Wafers of 50 to 200 mm ride on this part of a handling robot, held by vacuum of -0.8 bar with their centre 186 mm from the wrist axis; it must enter cassettes of 4.76 mm pitch, bear 3.2 N at that centre, and lead charge to the wrist. It sits on a wrist face 37 mm across, the datum, with four M3 threads at radius 15.2 (62°, 118°, 242°, 298° from the line of reach) and 2 mm dowels at 90° and 262°, and round an 8 mm vacuum nose that rises 5.5 mm with an O-ring 3 mm up. A cap on top, with M2 screws 24.5 mm to each side of the axis, leads the vacuum to a point 10 mm along the line of reach, while the arm passes 2 mm below the datum; the yearly need is 200.

The cassette sets the blade: 2 mm thick, it has about 1.0 mm on each side between wafers up to 0.73 mm thick. The root is 6.5 mm thick for the nose's seal, and its ramp ends at 78 mm, 8 mm short of a 200 mm wafer's edge.

The vacuum duct is milled into the flat underside, 4 mm wide and 1.1 mm deep, with a recess of 8 × 0.6 mm for a bonded strip. That leaves a section of 10 mm⁴. At 3.2 N it is stressed to 346 N mm × 1.11 / 10 = 38 MPa and droops 1.9 mm; a 53 g wafer bends it 0.3 mm. No alloy of aluminium would change the droop, but 7075-T6 resists a bent blade after a knock.

The pad is 17.5 mm wide and 0.3 mm deep, with four curved lands that keep the wafer flat. The blade is thinned last, taped down. Nickel plating conducts the charge, which an anodised skin would block.

The part in build123d (millimetres):

```python
"""Paddle."""

import math
from collections import namedtuple
from build123d import *

LEAD = 0.4
PITCH = {2: 0.4, 2.5: 0.45, 3: 0.5, 4: 0.7, 5: 0.8, 6: 1, 8: 0.75, 10: 1, 12: 1, 20: 1}  # fine from M8
CLEAR = {2: 2.4, 2.5: 2.9, 3: 3.4, 4: 4.5, 6: 6.6}  # ISO 273 medium
COUNTERBORE = {2: 4.2, 2.5: 5, 3: 6, 4: 8, 6: 14}
DOWEL_PLAY = 0.02  # holes that slip over a pair of dowels are reamed so much over size
SEAL_R = 4
PADDLE_SCREW_R = 15.2
ROOT_T = 6.5
ROOT_R = 28.5
ROOT_HALF = 25.5
ROOT_STRAIGHT = 39
ROOT_END = 78
BLADE_W, BLADE_T, BLADE_END, BLADE_CORNER = 19.5, 2, 196, 7
PAD_X, PAD_D, PAD_DEPTH, PAD_LAND_R, PAD_LAND_W, PAD_LAND_ARC, PAD_PORT_D = 186, 17.5, 0.3, 5.5, 1.2, 48, 1.5
DUCT_X = 10
DUCT_W = 4
DUCT_DEPTH = 1.1
STRIP_W = 8
STRIP_SEAT = 0.6
WRIST_CAP_SCREW_Y = 24.5
FLIP = Rot(180, 0, 0)


def polar(r, angle):
    return r * math.cos(math.radians(angle)), r * math.sin(math.radians(angle))


def both_sides(x, y):
    return [(x, y), (x, -y)]


def up(points, z, frame=Location()):
    return [frame * Pos(x, y, z) for x, y in points]


def down(points, z, frame=Location()):
    return [place * FLIP for place in up(points, z, frame)]


Holes = namedtuple("Holes", "kind places d depth through size length head sink", defaults=(0, 0, 0, 0))


def drilled(d, places, depth, through=True):
    return Holes("drilled", places, d, depth, through)


def clearance(m, places, depth, sink=0):
    return Holes("drilled", places, CLEAR[m], depth, True, head=COUNTERBORE[m] if sink else 0, sink=sink)


def tapped(m, places, length, depth=None, through=False):
    core = round(m - PITCH[m], 2)
    return Holes("tapped", places, core, depth or (length if through else length + 3 * PITCH[m]), through, m, length)


def reamed(d, places, length, through=False):
    return Holes("reamed", places, round(d - 0.2, 1), length if through else length + 0.8, through, d, length)


def bored(d, places, depth, through=False):
    return Holes("bored", places, d, depth, through, head=d + 2 * LEAD)


def hole_shape(h):
    r = h.d / 2
    if h.size:
        wall = [(h.size / 2, 0), (h.size / 2, -h.length)] + ([(r, -h.length), (r, -h.depth)] if h.depth > h.length else [])
    elif h.sink:
        wall = [(h.head / 2, 0), (h.head / 2, -h.sink), (r, -h.sink), (r, -h.depth)]
    elif h.head:
        wall = [(h.head / 2, 0), (r, r - h.head / 2), (r, -h.depth)]
    else:
        wall = [(r, 0), (r, -h.depth)]
    point = 0 if h.through or h.kind in ("bored", "recessed") else 0.3 * h.d
    return Solid.revolve(section([(0, 0.02), (wall[0][0], 0.02), *wall, (0, -h.depth - point)]).face(), 360, Axis.Z)


def drill(holes):
    """Cuts each pattern of holes from the part that is being built."""
    for pattern in holes.values():
        shape = hole_shape(pattern)
        add([shape.moved(place) for place in pattern.places], mode=Mode.SUBTRACT)


def section(profile):
    """Half section of a turned piece from corners (r, z); a third number chamfers that corner, or rounds it if negative."""
    with BuildSketch(Plane.XZ) as half:
        with BuildLine():
            Polyline([corner[:2] for corner in profile], close=True)
        make_face()
        for r, z, size in (corner for corner in profile if len(corner) == 3):
            vertex = half.vertices().sort_by_distance((r, z, 0))[0]
            chamfer(vertex, size) if size > 0 else fillet(vertex, -size)
    return half.sketch


def sector(radii, angles, corner, z=0):
    with BuildSketch(Plane.XY.offset(z)) as shape:
        with BuildLine():
            inner, outer = [CenterArc((0, 0), r, angles[0], angles[1] - angles[0]) for r in radii]
            Line(inner @ 0, outer @ 0)
            Line(inner @ 1, outer @ 1)
        make_face()
        if corner:
            fillet(shape.vertices(), corner)
    return shape.sketch


def arc_slot(r, angles, width, z=0):
    with BuildSketch(Plane.XY.offset(z)) as shape:
        add(sector((r - width / 2, r + width / 2), angles, 0))
        with Locations([polar(r, a) for a in angles]):
            Circle(width / 2)
    return shape.sketch


PADDLE_SCREWS = [polar(PADDLE_SCREW_R, a) for a in (62, 118, 242, 298)]
PADDLE_DOWELS = [polar(PADDLE_SCREW_R, a) for a in (90, 262)]  # uneven, so that the paddle fits one way only


def root_outline():
    with BuildSketch() as outline:
        Circle(ROOT_R)
        Polygon((0, -ROOT_HALF), (ROOT_STRAIGHT, -ROOT_HALF), (ROOT_END, -BLADE_W / 2), (ROOT_END, BLADE_W / 2), (ROOT_STRAIGHT, ROOT_HALF), (0, ROOT_HALF), align=None)
    return outline.sketch


def ramp(x, low, high):
    """Side view of what is cut away over a 45 degree ramp whose foot lies at x."""
    with BuildSketch(Plane.XZ) as side:
        Polygon((x, low), (BLADE_END + 1, low), (BLADE_END + 1, high), (x - high + low, high), align=None)
    return side.sketch


def duct_outline(width):
    with BuildSketch() as outline:
        with Locations(((DUCT_X + PAD_X) / 2, 0)):
            SlotCenterToCenter(PAD_X - DUCT_X, width)
    return outline.sketch


PADDLE_HOLES = {
    "pad port": drilled(PAD_PORT_D, down([(PAD_X, 0)], DUCT_DEPTH), BLADE_T - DUCT_DEPTH),
    "seal bore": bored(2 * SEAL_R, down([(0, 0)], 0), ROOT_T, True),
    "duct": drilled(2, down([(DUCT_X, 0)], DUCT_DEPTH), ROOT_T - DUCT_DEPTH),
    "dowels": reamed(2 + DOWEL_PLAY, down(PADDLE_DOWELS, 0), ROOT_T, True),
    "screws": clearance(3, up(PADDLE_SCREWS, ROOT_T), ROOT_T),
    "cap": tapped(2, down(both_sides(0, WRIST_CAP_SCREW_Y), 0), ROOT_T, through=True)}
holes = PADDLE_HOLES

with BuildPart() as paddle:
    with BuildSketch() as plan:
        add(root_outline())
        Rectangle(BLADE_END, BLADE_W, align=(Align.MIN, Align.CENTER))
        fillet(plan.vertices().group_by(Axis.X)[-1], BLADE_CORNER)
    extrude(amount=ROOT_T)
    extrude(ramp(ROOT_END, BLADE_T, ROOT_T), ROOT_R, both=True, mode=Mode.SUBTRACT)
    with BuildSketch(Plane((PAD_X, 0, BLADE_T))):  # suction pad: four lands keep the wafer flat
        Circle(PAD_D / 2)
        for a in range(45, 360, 90):
            add(arc_slot(PAD_LAND_R, (a - PAD_LAND_ARC / 2, a + PAD_LAND_ARC / 2), PAD_LAND_W), mode=Mode.SUBTRACT)
    extrude(amount=-PAD_DEPTH, mode=Mode.SUBTRACT)
    extrude(duct_outline(STRIP_W), STRIP_SEAT, mode=Mode.SUBTRACT)
    extrude(duct_outline(DUCT_W), DUCT_DEPTH, mode=Mode.SUBTRACT)
    drill(holes)

result = paddle.part
```
